- Drives the input of a robot's wrist-roll reducer from a motor pinion.
- Pinion: 27 teeth, module 1.5, 20°, 94.5 mm from the wheel's axis, covering 0 to 16 mm from the seat.
- Seat: the end of the hollow input shaft, 80 mm across, with a spigot 54 mm in diameter and 3 mm high, and six M5 threads on a 68 mm circle.
- A hub of 46 mm diameter runs through the middle at another speed.
- A second wheel, 142.5 mm across, begins 18 mm from the seat.
- Housing bore round the wheel: 156 mm.
- Peak 31 N m at up to 1,130 rpm, in grease that must reach both sides.
- The shop cannot grind gear teeth. 1,200 a year.

The centre distance fixes the teeth: 2 x 94.5 / 1.5 = 126, less the pinion's 27, leaves 99. The tips are then 151.5 mm across, 2.2 mm inside the housing.

It is a plain disc 14 mm thick, 4 mm short of the next wheel. The 48 mm bore clears the hub by 1 mm all round, and a 54 mm recess, 4 mm deep, centres the wheel on the spigot. The screw heads are sunk 5.5 mm, as the next wheel turns right in front of them.

I take 16MnCr5, turned, hobbed and case-hardened; the seat is ground afterwards. The teeth are not, so each is cut 0.13 mm thin to leave room for distortion. The tooth force is small: 31 / 0.074 = 420 N.

Three 6 mm holes on a 116 mm circle let grease through and serve for clamping.

CAD program (FreeCAD, mm):

```python
"""Wheel on the input of the wrist-roll reducer (J4). z = 0 is the face toward the second wheel; the seat is at z = 14."""

import FreeCAD as App
import Part
from FreeCAD import Vector
from math import acos, cos, pi, radians, sin, tan


def ring(d, angles, z=0):
    """Points on a circle of diameter d."""
    return [Vector(d / 2 * cos(radians(a)), d / 2 * sin(radians(a)), z) for a in angles]


def evenly(count, first=0):
    return [first + 360 * k / count for k in range(count)]


CLEAR = {5: 5.5}
SINK = {5: 10}
LEAD = 0.5  # lead-in chamfers
WRIST_THINNING = 0.13
PRESSURE_ANGLE = 20
WRIST_MODULE = 1.5
TEETH = 99
WIDTH = 14
J4_WHEEL_SCREWS = evenly(6)
J4_WHEEL_WAYS = evenly(3, 30)  # grease passes through them, also for clamping


def flank(module, teeth, tip, root, backlash, count=5):
    """An involute from its foot to the tip: (radius, half of the tooth's angle)."""
    pitch = module * teeth / 2
    base = pitch * cos(radians(PRESSURE_ANGLE))

    def involute(r):
        return tan(acos(base / r)) - acos(base / r)

    half, foot = (pi / 2 - backlash) * module / 2 / pitch + involute(pitch), max(base, root)
    return [(r, half - involute(r)) for r in [foot + (tip - foot) * (k / (count - 1)) ** 1.5 for k in range(count)]]


def polar(r, a, z=0):
    return Vector(r * cos(a), r * sin(a), z)


def spline(points):
    curve = Part.BSplineCurve()
    curve.interpolate(points)
    return curve.toShape()


def tooth_gaps(module, teeth, width):
    """The gaps between spur teeth round z, the first tooth on +x."""
    tip, root, step = module * (teeth / 2 + 1), module * (teeth / 2 - 1.25), 2 * pi / teeth
    side = flank(module, teeth, tip + 0.05, root, WRIST_THINNING / module)
    # the gap runs 1 mm past both faces of the wheel
    right = [polar(r, a, -1) for r, a in side]
    left = [polar(r, step - a, -1) for r, a in reversed(side)]
    outside = Part.makePolygon([right[-1], polar(tip + 1, step / 2, -1), left[0]])
    edges = [spline(right), *outside.Edges, spline(left), Part.makeLine(left[-1], right[0])]
    gap = Part.Face(Part.Wire(edges)).extrude(Vector(0, 0, width + 2))
    return [gap.rotated(Vector(0, 0, 0), Vector(0, 0, 1), a) for a in evenly(teeth)]


# turned shape: up its outside, down its bore
r_tip, r_seat, r_bore = 151.5 / 2, 54 / 2, 48 / 2
profile = [
    (r_tip - LEAD, 0),
    (r_tip, LEAD),
    (r_tip, WIDTH - LEAD),
    (r_tip - LEAD, WIDTH),
    (r_seat + LEAD, WIDTH),
    (r_seat, WIDTH - LEAD),
    (r_seat, 10),
    (r_bore + LEAD, 10),
    (r_bore, 10 - LEAD),
    (r_bore, LEAD),
    (r_bore + LEAD, 0),
]
points = [Vector(r, 0, z) for r, z in profile]
face = Part.Face(Part.makePolygon([*points, points[0]]))
piece = face.revolve(Vector(0, 0, 0), Vector(0, 0, 1), 360)

# half a tooth's turn puts the seam in a gap, so that no tooth is split
piece = piece.rotated(Vector(0, 0, 0), Vector(0, 0, 1), 180 / TEETH)
piece = piece.cut(tooth_gaps(WRIST_MODULE, TEETH, WIDTH))

# counterbores, screw holes and grease ways
sinks = [Part.makeCylinder(SINK[5] / 2, 5.5 + 1, p) for p in ring(68, J4_WHEEL_SCREWS, -1)]
holes = [Part.makeCylinder(CLEAR[5] / 2, WIDTH + 2, p) for p in ring(68, J4_WHEEL_SCREWS, -1)]
ways = [Part.makeCylinder(6 / 2, WIDTH + 2, p) for p in ring(116, J4_WHEEL_WAYS, -1)]
piece = piece.cut(sinks).cut(holes + ways)

result = piece
Part.show(result)
```
